- Datum: centre of the underside; x left, y rearward, z up.
- Job: holds the batteries and boards inside a small rover's bowl, and takes the screws that clamp the chassis together.
- Bowl: flat floor of radius 62.4 mm, with walls that open outward.
- Chassis screws: M3 from below at (±30, ±37), ending at z 4.
- Motor leads: 10 mm openings at (±44, 31).
- Board stack: M2.5 studs, 4.4 mm deep, at x -39 and 19, y -34.5 and 14.5. Lithium cells hang 19.7 mm below the lowest board.
- Motor battery case: 68 x 18.5 mm, 64 high, 140 g, upright from y 28 to 46.5, held by two 4.8 mm ties.
- Serial board: 30 x 18 mm at (0, -49), on 2 mm foam tape, with one plug at its left end and one on top.
- The rover is set down hard, at three times its weight. Boards come out for repair.
- 100 a year.

Repairs mean screws that go in and out many times, so every thread is a brass insert melted into printed PETG. The tray prints underside down, and all its features grow upward from a disc 123 mm across and 3 mm thick.

Four posts 26 mm high carry the boards. The cells then hang 26 - 19.7 - 3 = 3.3 mm clear of the disc. Cones at their feet spread the load.

The rear chassis screws come up under the battery case. Their bosses are 7 mm high, so the case's seat is level with them. A cradle 20 mm high, with 0.4 mm of play and a flared mouth, holds the case upright. Ribs before and behind brace its 2.4 mm walls against the tall case, which pushes with 0.14 x 9.81 x 3 = 4 N in a hard knock. The ties run through tunnels under the seat.

Low kerbs place the serial board and leave its ends open for the plug.

The part in FreeCAD (millimetres):

```python
"""Tray. ."""

import FreeCAD as App
import Part
from FreeCAD import Vector

SIDES = (1, -1)  # left, right
WALL = 3
PLAY = 0.4  # between printed faces that slide
LEAD_IN = 0.4
PCB_T = 1.6
INSERT_D, POST_INSERT_D, INSERT_L = 4, 3.5, 4  # seats of M3 and M2.5 heat-set inserts; the knurl melts into the wall
AXLE_Y = 31
CHASSIS_BOLTS = [(sx * 30, sy * 37) for sx in SIDES for sy in SIDES]
LEAD_HOLE_X, LEAD_HOLE_D, LEAD_HOLE_MOUTH = 44, 10, 11.2  # motor leads
LEAD_HOLES = [(s * LEAD_HOLE_X, AXLE_Y) for s in SIDES]
TRAY_D, TRAY_H, TRAY_BOSS_D, TRAY_BOSS_H, TRAY_POST_D = 123, 26, 9, 7, 7
PI_L = 85
PI_Y = -10
PI_HOLE_X, PI_HOLE_Y = 58, 49  # Raspberry Pi hole pattern
HAT_L = 65
PACK_L = 68
PACK_T = 18.5
PACK_Y = 28
CRADLE_WALL, CRADLE_H = 2.4, 20
TIE_X = 15
TIE_W = 4.8
TUNNEL_H = 2.2
SERIAL_L = 30
SERIAL_W = 18
SERIAL_Y = -49
TAPE_T = 2
KERB_T = 1.6
HAT_X = (HAT_L - PI_L) / 2
HAT_HOLES = [(sx * PI_HOLE_X / 2, sy * PI_HOLE_Y / 2) for sy in SIDES for sx in SIDES]
PI_HOLES = [(HAT_X + x, y) for x, y in HAT_HOLES]


def block(dx, dy, dz, x, y, z):
    """Box centred on x and y that stands on z."""
    return Part.makeBox(dx, dy, dz, Vector(x - dx / 2, y - dy / 2, z))


def rounded_block(dx, dy, dz, x, y, z, radius):
    """Block with rounded upright edges."""
    box = block(dx, dy, dz, x, y, z)
    return box.makeFillet(radius, [e for e in box.Edges if e.BoundBox.ZLength > dz / 2])


def rectangle(dx, dy, y, z):
    """Level rectangular wire centred on x = 0 and y."""
    corners = [(-1, -1), (1, -1), (1, 1), (-1, 1), (-1, -1)]
    return Part.makePolygon([Vector(sx * dx / 2, y + sy * dy / 2, z) for sx, sy in corners])


middle = PACK_Y + PACK_T / 2
length, width = PACK_L + 2 * PLAY, PACK_T + 2 * PLAY
tray = Part.makeCylinder(TRAY_D / 2, WALL)
tray = tray.makeChamfer(LEAD_IN, [e for e in tray.Edges if e.CenterOfMass.z < 0.01])

# Cradle for the motor cells, with ribs before and behind it and a tunnel for each tie
tray = tray.fuse(
    rounded_block(length + 2 * CRADLE_WALL, width + 2 * CRADLE_WALL, CRADLE_H, 0, middle, 0, 3)
).removeSplitter()
tray = tray.cut(block(length, width, CRADLE_H, 0, middle, TRAY_BOSS_H))
lead_in = [rectangle(length + grow, width + grow, middle, z) for grow, z in ((0, CRADLE_H - 1), (1.6, CRADLE_H))]
tray = tray.cut(Part.makeLoft(lead_in, True, True))
ribs = []
for way in SIDES:
    face = middle + way * (width / 2 + CRADLE_WALL - 0.5)
    outline = [(face, 1), (face + way * 5.5, 1), (face + way * 5.5, WALL), (face, CRADLE_H - 2), (face, 1)]
    for x in (-25, -5, 5, 25):
        profile = Part.Face(Part.makePolygon([Vector(x - 1, y, z) for y, z in outline]))
        ribs.append(profile.extrude(Vector(2, 0, 0)))
tray = tray.multiFuse(ribs).removeSplitter()
for s in SIDES:
    tray = tray.cut(block(TIE_W + 1.2, PACK_T + 1, TUNNEL_H, s * TIE_X, middle, WALL))
    for way in SIDES:
        tray = tray.cut(block(TIE_W + 1.2, 4, CRADLE_H, s * TIE_X, middle + way * (PACK_T + 4) / 2, WALL))

added, holes = [], []
for x, y in PI_HOLES:
    added.append(Part.makeCylinder(TRAY_POST_D / 2, TRAY_H, Vector(x, PI_Y + y, 0)))
    added.append(Part.makeCone(TRAY_POST_D / 2 + 1.5, TRAY_POST_D / 2, 2, Vector(x, PI_Y + y, WALL)))
    depth = INSERT_L + 1.6
    holes.append(Part.makeCylinder(POST_INSERT_D / 2, depth, Vector(x, PI_Y + y, TRAY_H - depth)))

# kerbs that place the serial board; its plug passes between them
kerb_h = WALL + TAPE_T + PCB_T
kerbs = rounded_block(
    SERIAL_L + 2 * (PLAY + KERB_T), SERIAL_W + 2 * (PLAY + KERB_T), kerb_h, 0, SERIAL_Y, 0, 3
)
kerbs = kerbs.cut(block(SERIAL_L + 2 * PLAY, SERIAL_W + 2 * PLAY, kerb_h + 2, 0, SERIAL_Y, -1))
kerbs = kerbs.cut(block(2 * SERIAL_L, SERIAL_W - 5, kerb_h + 2, 0, SERIAL_Y, -1))
added += kerbs.Solids

for x, y in CHASSIS_BOLTS:
    added.append(Part.makeCylinder(TRAY_BOSS_D / 2, TRAY_BOSS_H, Vector(x, y, 0)))
    holes.append(Part.makeCylinder(INSERT_D / 2, INSERT_L + 1.4, Vector(x, y, 0)))
for x, y in LEAD_HOLES:
    sink = (LEAD_HOLE_MOUTH - LEAD_HOLE_D) / 2
    holes.append(Part.makeCylinder(LEAD_HOLE_D / 2, WALL + 1, Vector(x, y, -1)))
    holes.append(Part.makeCone(LEAD_HOLE_D / 2, LEAD_HOLE_MOUTH / 2, sink, Vector(x, y, WALL - sink)))

tray = tray.multiFuse(added).removeSplitter()
for hole in holes:
    tray = tray.cut(hole)

result = tray.removeSplitter()
Part.show(result)
```
